- Floor and one side wall of a plug-in power supply; carries the other pieces.
- Datum: card-end corner. x runs to the front, y in from the wall's outside, z up to the floor's outside at 40.2. Case 254 × 73.5.
- Board standoffs, 5.4 shank, at x, y: (7, 64), (12.3, 5.2), (186.4, 67), (181, 7).
- Fan 40 × 40 × 56, full height: x from 197.2, y from 31.9. A 0.1 plate closes the floor there, with 1.9 holes at x, y: (191, 60), (191, 38.6), (207, 29.9), (227.5, 29.9), (248, 29.9).
- Latch leaf, 0.76: 3.85 holes at x 189 and 201, z 15.7. Teeth pass the wall at x 238 to 247, z 15.7 ± 6.
- Front panel flanges, 0.76: 3.95 holes at x, z (248.5, 32.2), (242.5, 3.8).
- Earthing comb, 0.15: 3.85 holes at x 167.3, y 36.75 ± 7.75; fingers 11 × 4.6 at x 179.5, y 36.75 ± 4.75 and ± 13.1.
- Cover slides on 4.5 along x. Its M2.5 screw enters from the wall's outside at x 4.6, z 18.7, through a 0.76 corner flange that lies flush with the wall, up to x 7.4 and z 26.1.
- Pull 100 N. 100,000 a year.

The base is one L-shaped pressing of 0.76 mm galvanised steel. At 100,000 a year a progressive die pays, and it can form the fastenings from the sheet itself.

- Six collars, 3 mm bore and 3.76 mm outside, are drawn inward and rolled over the comb, latch and front panel. No loose rivets are needed and nothing stands outside.
- The floor is cut away from x = 193.8 and y = 31.9, because a 40 mm fan leaves no height for 0.76 mm sheet. Five half-sheared pegs beside the opening hold the thin plate.
- Standoffs are clinched, their heads sunk flush.
- Four hooks, 4.5 mm wide and 6 mm deep, turn down along the far edge. The cover slides on to them by one hook width.
- Two slots, 12.2 × 2.2 mm, let the latch teeth through. Four windows, 11.2 × 5.4 mm, leave the fingers 0.4 mm on each side.

The model, in CadQuery:

```python
"""Base."""

import math
import cadquery as cq

L, W = 254, 73.5  # CRPS, 265 long over the card edge
T = 0.76  # 22 gauge strip; inside bend radii equal the thickness
FAN = 40
PLATE_T = 0.1
H = FAN + 2 * PLATE_T  # the fan fills windows in floor and roof, and a plate closes each
M, UNDER, MID = T / 2, H - T, W / 2  # middle of the strip, inner face of the floor, middle of the case
FLOOR_Y = 72.6  # far edge of the floor
RELIEF = 0.9
WINDOW_X, WINDOW_Y = 193.8, 31.9
PEGS = [(191, 60), (191, 38.6), (207, 29.9), (227.5, 29.9), (248, 29.9)]
PEG_D = 1.6
PEG_H = 0.4
PEG_HEAD = 2.5
STANDOFFS = [(7, 64), (12.3, 5.2), (186.4, 67), (181, 7)]
STANDOFF_D = 5.4
STANDOFF_HEX = 6.4
STANDOFF_HEAD = 0.4
STANDOFF_GROOVE = 5.1
HOOKS, HOOK_W, HOOK_H, TOE = [70.2, 139.4, 186.4], 4.5, 6, 3  # the cover slides on by HOOK_W
REAR_LIPS = [(3, 24.4), (37.2, 69.2)]
EAR_X, EAR_Z = 7.4, 26.3  # the cover's corner flange, which lies flush on the base's ear
EAR_SCREW = (4.6, 18.7)
RIVET_D = 3
RIVET_H = 1
RIVET_HEAD = 4.35
PANEL_RIVETS = [(248.5, 32.2), (242.5, 3.8)]
SPRING_T = 0.15
FINGERS, FINGER_X, FINGER_WINDOW = [MID + y for y in (-13.1, -4.75, 4.75, 13.1)], 179.5, (11.2, 5.4)
SPRING_RIVETS = [(167.3, MID + y) for y in (-7.75, 7.75)]
LATCH_Z = 15.7
TEETH_W = 12.8
LATCH_RIVETS = [(189, LATCH_Z), (201, LATCH_Z)]


def bent(axis, line, start, end, t=T):
    """Strip bent to a middle line, from start to end along an axis."""
    plane, origin = {"x": ("YZ", (start, 0, 0)), "y": ("XZ", (0, end, 0)), "z": ("XY", (0, 0, start))}[axis]
    strip = cq.Workplane(plane, origin=origin)
    corners = [cq.Vector(*p) for p in line]
    # out along one face of the strip, and back along the other
    for path in (corners, corners[::-1]):
        ways = [(b - a).normalized() for a, b in zip(path, path[1:])]
        sides = [cq.Vector(-way.y, way.x) * (t / 2) for way in ways]
        first = path[0] + sides[0]
        strip = strip.moveTo(first.x, first.y) if path is corners else strip.lineTo(first.x, first.y)
        for i, corner in enumerate(path[1:-1]):
            arrive, leave = ways[i], ways[i + 1]
            setback = 1.5 * t * math.tan(arrive.getAngle(leave) / 2)
            a = corner - arrive * setback + sides[i]
            b = corner + leave * setback + sides[i + 1]
            strip = strip.lineTo(a.x, a.y).tangentArcPoint((b.x, b.y), relative=False)
        last = path[-1] + sides[-1]
        strip = strip.lineTo(last.x, last.y)
    return strip.close().extrude(end - start)


def block(x0, x1, y0, y1, z0, z1):
    return cq.Workplane().box(x1 - x0, y1 - y0, z1 - z0, centered=False).translate((x0, y0, z0))


def collar(body, at, way, d, height, head=0):
    """A collar drawn from the face at a point; head: how much of its height is rolled over."""
    face = cq.Plane(origin=at, normal=way)
    body = body.union(cq.Workplane(face).circle((d + T) / 2).extrude(height - head))
    if head:
        head_h = head * ((d + T) ** 2 - d ** 2) / (RIVET_HEAD ** 2 - d ** 2)
        body = body.union(cq.Workplane(face).workplane(offset=height - head).circle(RIVET_HEAD / 2).extrude(head_h))
    return body.cut(cq.Workplane(face).circle(d / 2).extrude(height + T, both=True))


def discs(places, z, d, height):
    """Round discs at places, from z up, or down if the height is negative."""
    return cq.Workplane(origin=(0, 0, z)).pushPoints(places).circle(d / 2).extrude(height)


def pegs(body, places, z, way, peened):
    """Pegs half sheared from the face at z, which hold a fan plate."""
    body = body.union(discs(places, z, PEG_D, way * (PLATE_T if peened else PEG_H)))
    body = body.cut(discs(places, z - way * T, PEG_D, way * PEG_H))
    if peened:
        head_h = (PEG_H - PLATE_T) * (PEG_D / PEG_HEAD) ** 2
        body = body.union(discs(places, z + way * PLATE_T, PEG_HEAD, way * head_h))
    return body


RIVETS = [((x, y, UNDER), (0, 0, -1), SPRING_T) for x, y in SPRING_RIVETS] + [((x, T, z), (0, 1, 0), T) for x, z in LATCH_RIVETS + PANEL_RIVETS]
riveted = True

base = (
    bent("x", [(M, 0), (M, H - M), (FLOOR_Y, H - M)], 0, L)
    .cut(block(WINDOW_X, L, WINDOW_Y, W, 0, H))
    .cut(block(L - 2.1, L - 1.3, 3, 5.6, UNDER, H))
    .cut(block(L - 3.8, L, 0, T, 0, 5.8))
)

# hooks along the far edge
for x in [0] + HOOKS:
    base = base.cut(block(x - RELIEF, x + HOOK_W + RELIEF, W - 2.2, W, UNDER, H))
    base = base.union(bent("x", [(W - 3, H - M), (W - M, H - M), (W - M, H - HOOK_H)], x, x + HOOK_W))
for x in HOOKS:
    base = base.union(block(x - TOE, x, W - T, W, H - HOOK_H, H - HOOK_H / 2))
for x in HOOKS[:2]:
    base = base.cut(block(x - 7.5, x - 2, W - 2.2, W, UNDER, H))

# lips that close the gap over the card edge
base = base.cut(block(0, T, REAR_LIPS[0][1], REAR_LIPS[1][0], UNDER, H))
for y0, y1 in REAR_LIPS:
    base = base.cut(block(0, 2, y0 - RELIEF, y1 + RELIEF, UNDER, H))
    base = base.union(bent("y", [(3, H - M), (M, H - M), (M, H - HOOK_H)], y0, y1))

# joggled ear for the cover's screw
base = base.cut(block(0, EAR_X + 3, 0, T, 0, EAR_Z + RELIEF))
base = base.union(bent("z", [(EAR_X + 4, M), (EAR_X + 2.1, M), (EAR_X + 0.4, M + T), (1.8, M + T)], 1.8, EAR_Z))
base = collar(base, (EAR_SCREW[0], 2 * T, EAR_SCREW[1]), (0, 1, 0), 2.5, 0.8)
base = base.cut(block(3.7, 6.7, 0, T, 28.4, 29.6))

# slots for the latch's teeth, and windows for the grounding fingers
slots = (
    cq.Workplane("XZ")
    .pushPoints([(243.4, LATCH_Z + side * (TEETH_W / 2 - 0.7)) for side in (-1, 1)])
    .rect(12.2, 2.2)
    .extrude(-T)
    .edges("|Y")
    .fillet(0.4)
)
windows = (
    cq.Workplane(origin=(0, 0, UNDER))
    .pushPoints([(FINGER_X, y) for y in FINGERS])
    .rect(*FINGER_WINDOW)
    .extrude(T)
)
base = base.cut(slots).cut(windows)

for at, way, grip in RIVETS:
    base = collar(base, at, way, RIVET_D, RIVET_H, RIVET_H - grip if riveted else 0)
base = pegs(base, PEGS, UNDER, -1, riveted)

if riveted:  # the standoffs' heads sink in, and the strip flows into their grooves and swells round them
    heads = (
        cq.Workplane(origin=(0, 0, H))
        .pushPoints(STANDOFFS)
        .polygon(6, STANDOFF_HEX / math.cos(math.pi / 6))
        .extrude(-STANDOFF_HEAD)
    )
    base = (
        base.union(discs(STANDOFFS, UNDER, 7, -0.27))
        .cut(discs(STANDOFFS, UNDER, STANDOFF_D, -T))
        .cut(heads)
    )
base = base.cut(discs(STANDOFFS, H, STANDOFF_GROOVE if riveted else STANDOFF_D, -T))

result = base
```
